- A short axle at the elbow and wrist of a robot arm. One enters each side of a fork and carries the link between.
- Datum: the fork lug's outer face; depths run inward.
- Lug: 90 mm bore, depth 0 to 50; six M10 threads on a 118 mm circle in its face.
- Link: starts at depth 55. Its lip seal, for a 90 mm shaft, lies at 55 to 67; its tapered bearing, 65 × 100 × 23, at 68 to 91. The bearing's inner ring must be pushed inward. Behind the bearing a sealing cap closes the link's bore, at 97 to 107.
- A shim of about 0.6 mm on the lug's face sets the bearing's preload.
- Load: up to 110 kN radially at peak drive torque; slow swinging.
- The bearing is greased from outside. The stub must come out while bearing and seal stay in the link.
- Dusty hall; 1,200 a year.

Since the stub must come out alone, it is a plug with a flange, and every diameter shrinks inward: 144, 90, then 65 mm. The bearing's inner ring slides on a journal 0.02 mm under size instead of being pressed. Two M10 threads in the flange take jacking screws.

The 90 mm part fills the lug and runs on under the seal. A slim cone at its end spreads the lip on entry. Its shoulder pushes the inner ring, so the shim under the flange sets preload from outside.

With 110 kN at the bearing's middle, bending is about 47 MPa at the journal's root, 11.5 mm away. It is 45 MPa at the lug's mouth, where the lever is longer but the section thicker. 42CrMo4 bar, bought quenched and tempered, bears that with a wide margin. At about 30 HRC it is too soft for the seal's lip, though, under which dust would score it. So after turning, the 90 mm part is induction-hardened to 55 HRC where the lip runs, at depth 55 to 63. Then the fits and this track are ground and the flange painted.

A nipple in the flange feeds a 10 mm hole down the middle, which delivers grease behind the bearing.

CAD program (FreeCAD, mm):

```python
"""Pivot stub. z runs outward from the middle of the link; the fork lug's outer face is at z = 165."""

import math
import FreeCAD as App
import Part
from FreeCAD import Vector

Z = Vector(0, 0, 1)
ORIGIN = Vector(0, 0, 0)


def polar(length, angle):
    return length * math.cos(math.radians(angle)), length * math.sin(math.radians(angle))


SLIP = 0.04
TIGHT = 0.02  # play of a bearing ring that slides on its seat
TAP_DRILL = {6: 5, 10: 8.5}
CLEAR = {10: 11}
HEAD = {10: 16}  # ISO 4762
INNER_HALF = 110
FORK_OUT = 165
STUB_FLANGE_D, STUB_FLANGE_T, STUB_D, STUB_CIRCLE = 144, 16, 90, 118
PIVOT_BEARING = (65, 100, 23, 23, 17.5)
PIVOT_SEAT = 13
STUB_SHIM = 0.61  # under the stub's flange, lapped at assembly to the pair's preload


def ring(z, circle, count, start=0.0):
    return [Vector(*polar(circle / 2, start + 360 * k / count), z) for k in range(count)]


def spun(corners):
    """A half section (radius, z) revolved about the z axis."""
    points = [Vector(r, 0, z) for r, z in corners]
    return Part.Face(Part.makePolygon(points + points[:1])).revolve(ORIGIN, Z, 360)


def bore(spot, d, depth):
    """A round hole from its mouth downward."""
    return Part.makeCylinder(d / 2, depth + 0.5, spot + Z * 0.5, -Z)


EDGE_BREAK = 0.5
PIVOT_SHOULDER = INNER_HALF - PIVOT_SEAT
STUB_END, STUB_JOURNAL_D = FORK_OUT + STUB_SHIM + STUB_FLANGE_T, PIVOT_BEARING[0] - TIGHT  # the cone slides on, so a stub comes out and leaves bearing and seal in place
STUB_START = PIVOT_SHOULDER - 26
FLANGE_FACE = FORK_OUT + STUB_SHIM
LEAD = 2.35  # depth of the cone over which a lip seal goes on (DIN 3760)

journal_r, seal_r, flange_r = STUB_JOURNAL_D / 2, (STUB_D - SLIP) / 2, STUB_FLANGE_D / 2
profile = [
    (0, STUB_START),
    (journal_r - EDGE_BREAK, STUB_START),
    (journal_r, STUB_START + EDGE_BREAK),
    (journal_r, PIVOT_SHOULDER),
    (seal_r - LEAD, PIVOT_SHOULDER),
    (seal_r, PIVOT_SHOULDER + 2 * LEAD),
    (seal_r, FLANGE_FACE),
    (flange_r - EDGE_BREAK, FLANGE_FACE),
    (flange_r, FLANGE_FACE + EDGE_BREAK),
    (flange_r, STUB_END - EDGE_BREAK),
    (flange_r - EDGE_BREAK, STUB_END),
    (0, STUB_END),
]

cuts = []

# screws
for spot in ring(STUB_END, STUB_CIRCLE, 6):
    cuts.append(bore(spot, CLEAR[10], STUB_FLANGE_T + 1).fuse(bore(spot, HEAD[10] + 2, 10)))

# jacking threads
for spot in ring(STUB_END, STUB_CIRCLE, 2, 90):
    cuts.append(bore(spot, 10, STUB_FLANGE_T + 3))

# nipple
cuts.append(bore(Z * STUB_END, TAP_DRILL[6], 20).fuse(bore(Z * STUB_END, 6, 8)))

# grease way
way_d, way_depth = 10, 94
cuts.append(spun([
    (0, STUB_START - 0.5),
    (way_d / 2, STUB_START - 0.5),
    (way_d / 2, STUB_START + way_depth),
    (0, STUB_START + way_depth + 0.3 * way_d),
]))

part = spun(profile)
for tool in cuts:
    part = part.cut(tool)

result = part.removeSplitter()
Part.show(result)
```
